- Lifts filtered water through a pool robot: about 15 m³/h at 2,800 rpm, from a motor rated at 0.2 N m (0.4 peak).
- Datum: top end of the vertical motor shaft, which turns anticlockwise seen from above. The shaft is 8 mm across, with a flat 1 mm deep over its last 13 mm and an M4 thread in its end.
- A seal housing ends 19 mm below the datum.
- It turns in a round guide: radius 37 mm at 53 mm below the datum, narrowing to 35.9 mm at 18 mm above it.
- Water enters through slots in the guide, from 45 mm below up to the datum. Fixed vanes start 41 mm above it.
- Fitted and removed from above. Chlorinated water and fine grit. 40,000 a year.

The blades must work above the intake slots and below the vanes, so they sit about 18 mm over the shaft's end, on a hub 50 mm long.

The radius is 34.5 mm, which leaves roughly 1.3 mm to the guide. At the wanted flow, water passes the blades at about 1.1 m/s. A pitch of 48 mm advances 2.2 m/s at 2,800 rpm, which leaves the slip that a loaded propeller needs. The motor's torque at that flow is to be tested.

PP-GF30 keeps thin blades stiff and takes no harm from chlorine. Three blades don't overlap seen from above, so two mould halves part along them without slides.

The bore has a matching flat 12 mm long. At 0.4 N m its edge sees about 14 MPa. An M4 screw bears on a 3 mm web at the shaft's end and is reached through the hollow upper hub.

The part in CadQuery (millimetres):

```python
"""Propeller. Keyed by the shaft's flat. z = 0 is the hub's lower end; the shaft's top end, the brief's datum, lies at z = 17.
PUMP_SHAFT_TOP and PROPELLER_Z are heights in the whole robot."""

import math
import cadquery as cq

WALL = 3
DRAFT = 0.6
CLEAR_D = 4.4
SHAFT_D = 8
PUMP_SHAFT_TOP = 196
PROPELLER_R, PROPELLER_Z, PROPELLER_PITCH, PROPELLER_BLADES = 34.5, 179, 48, 3  # meant for 15 m3 an hour at 0.17 N m, which is to be tested


def slope(length, angle=DRAFT):
    """How far a drafted face leans over a length."""
    return abs(length) * math.tan(math.radians(angle))


def blade_section(r):
    """A propeller blade across the radius r: leading edge, face, trailing edge, back."""
    half_chord, middle = 2 + 0.57 * r, 35
    rise, thick = half_chord * PROPELLER_PITCH / (2 * math.pi * max(r, 12)), 1.6 - r / 60
    points = [
        (r, half_chord * f, middle - rise * f + s * thick * t)
        for s, run in ((1, 1), (-1, -1))
        for f, t in ((1, 0.4), (0.5, 1), (-0.5, 1), (-1, 0.4))[::run]
    ]
    return cq.Wire.makePolygon([cq.Vector(*p) for p in points], close=True)


BLADE_RADII, PROPELLER_WAIST, PROPELLER_H = (5, 12, 19, 27, 36), 29, 50

seat = PUMP_SHAFT_TOP - PROPELLER_Z
wing = cq.Workplane(obj=cq.Solid.makeLoft([blade_section(r) for r in BLADE_RADII])).intersect(
    cq.Workplane("XY").circle(PROPELLER_R).extrude(60)
)

propeller = (
    cq.Workplane("XZ")
    .polyline([(0, 0), (7, 0), (7.5, PROPELLER_WAIST), (7.3, PROPELLER_H - 3), (6.6, PROPELLER_H), (0, PROPELLER_H)])
    .close()
    .revolve(360, (0, 0, 0), (0, 1, 0))
)
for k in range(PROPELLER_BLADES):
    propeller = propeller.union(wing.rotate((0, 0, 0), (0, 0, 1), 360 * k / PROPELLER_BLADES))

# shaft socket, screw hole and screw head bore, from the bottom up
shaft_r, head_r = (SHAFT_D + 0.1) / 2, 9 / 2
bore = (
    cq.Workplane("XZ")
    .polyline([
        (0, 0),
        (shaft_r + slope(seat), 0),
        (shaft_r, seat),
        (CLEAR_D / 2, seat),
        (CLEAR_D / 2, seat + WALL),
        (head_r, seat + WALL),
        (head_r + slope(PROPELLER_H - seat - WALL), PROPELLER_H),
        (0, PROPELLER_H),
    ])
    .close()
    .revolve(360, (0, 0, 0), (0, 1, 0))
)

# the drafted key that meets the shaft's flat
flat = SHAFT_D / 2 - 0.95
key = (
    cq.Workplane("XZ")
    .polyline([(flat, seat), (9, seat), (9, seat - 12), (flat + slope(12), seat - 12)])
    .close()
    .extrude(9, both=True)
)

result = propeller.cut(bore.cut(key))
```
